- One piece a year, for an indoor rover: it supports the front end of the main board and holds the battery connector and the fuse holder, both reached from the front.
- Measured from the body's middle plane (y), the suspension axis (z up) and the board's front screw holes (x forward).
- It hangs on two 8 mm rods along x at y ±60, z 26. They are free from x -21 to x 5.5.
- Board: underside at z 14; holes at y ±44 for 2.9 × 9.5 thread-forming screws.
- Connector: 15.6 × 8.2 in section, lying along x. The battery's half is pulled off forward by hand, so the fixed half must not move.
- Fuse holder: 12 mm threaded neck, 10 long, with a 14.6 mm flange in front and a nut 3 thick behind.
- The battery and its strap pass underneath, up to z -8 and 19 mm to either side.

The two fittings want different thicknesses. The connector needs length to be held against a pull; the fuse holder's neck is 10 mm long and needs 3 for its nut, so it can't pass an 8 mm plate.

The hanger is an 8 mm PETG plate, printed flat without support. The connector's tab keeps the full thickness. Its window is 16 × 8.6, so the connector lies on the floor and epoxy fills the rest. The fuse holder's tab is only 3 mm thick and flush with the front, which leaves 4 mm of neck to spare behind the nut.

The tabs hang at y -36 and 36, clear of the battery on both sides. Between them the bar stays above z 3, over the strap. Eyes 14 mm across with 8.3 mm holes slide on the rods, and two pads with 2.4 mm pilots, 9.5 deep, carry the board.

The model, in CadQuery:

```python
"""Plug hanger."""

import cadquery as cq

LEAD = 0.5
PILOT_D = 2.4
ROD_HOLE_D = 8.3
ROD_LOBE = 14
INNER_ROD = (60, 26)
HANGER_T = 8
HANGER_BAR = (3, 10)
MAIN_BOARD_AT = (-100, 0, 14)
MAIN_HOLE_Y = 44
XT60_AT, XT60, FUSE_AT, FUSE_D = (-36, -4), (15.6, 8.2), (36, -6), 12  # XT60 plug and 5 x 20 fuse holder


def hanger():
    """Hangs on the two inner rods and carries one end of the main board."""
    (y, z), (low, high), r = INNER_ROD, HANGER_BAR, ROD_LOBE / 2
    half = (
        cq.Workplane("YZ")
        .polyline([(0, low), (y - 4, low), (y + r, z - 12), (y + r, z), (y - r, z), (y - r, high), (0, high)])
        .close()
        .extrude(HANGER_T / 2, both=True)
    )
    lobe = cq.Workplane("YZ").moveTo(y, z).circle(r).extrude(HANGER_T / 2, both=True)
    post = (
        cq.Workplane("YZ")
        .moveTo(MAIN_HOLE_Y, low)
        .rect(HANGER_T - 0.6, MAIN_BOARD_AT[2] - low, centered=(True, False))
        .extrude(HANGER_T / 2, both=True)
    )
    half = half.union(lobe).union(post)

    # rod hole, with a lead-in at each end
    half = half.faces(">X").workplane(origin=(0, y, z)).hole(ROD_HOLE_D)
    half = half.faces("|X").edges("%CIRCLE").edges(cq.selectors.RadiusNthSelector(0)).chamfer(LEAD)

    pilot = cq.Workplane(origin=(0, MAIN_HOLE_Y, MAIN_BOARD_AT[2])).circle(PILOT_D / 2).extrude(-9.5)
    return half.cut(pilot).mirror("XZ", union=True)


def make_plug_hanger():
    """The front hanger, with tabs for the battery plug and the fuse holder."""
    plug_tab = (
        cq.Workplane("YZ")
        .center(*XT60_AT)
        .rect(XT60[0] + 6, XT60[1] + 8)
        .extrude(HANGER_T / 2, both=True)
        .edges("|X")
        .fillet(2)
    )
    # the plug lies on the window's floor; epoxy fills the rest
    window = cq.Workplane(origin=(0, XT60_AT[0], XT60_AT[1] + 0.2)).box(HANGER_T, XT60[0] + 0.4, XT60[1] + 0.4)
    fuse_tab = (
        cq.Workplane("YZ", origin=(HANGER_T / 2, 0, 0))
        .center(*FUSE_AT)
        .rect(FUSE_D + 8, FUSE_D + 10)
        .extrude(-3)
        .edges("|X")
        .fillet(3)
        .faces(">X")
        .workplane(origin=(0, *FUSE_AT))
        .hole(FUSE_D + 0.3)
    )
    return hanger().union(plug_tab.cut(window)).union(fuse_tab)


result = make_plug_hanger()
```
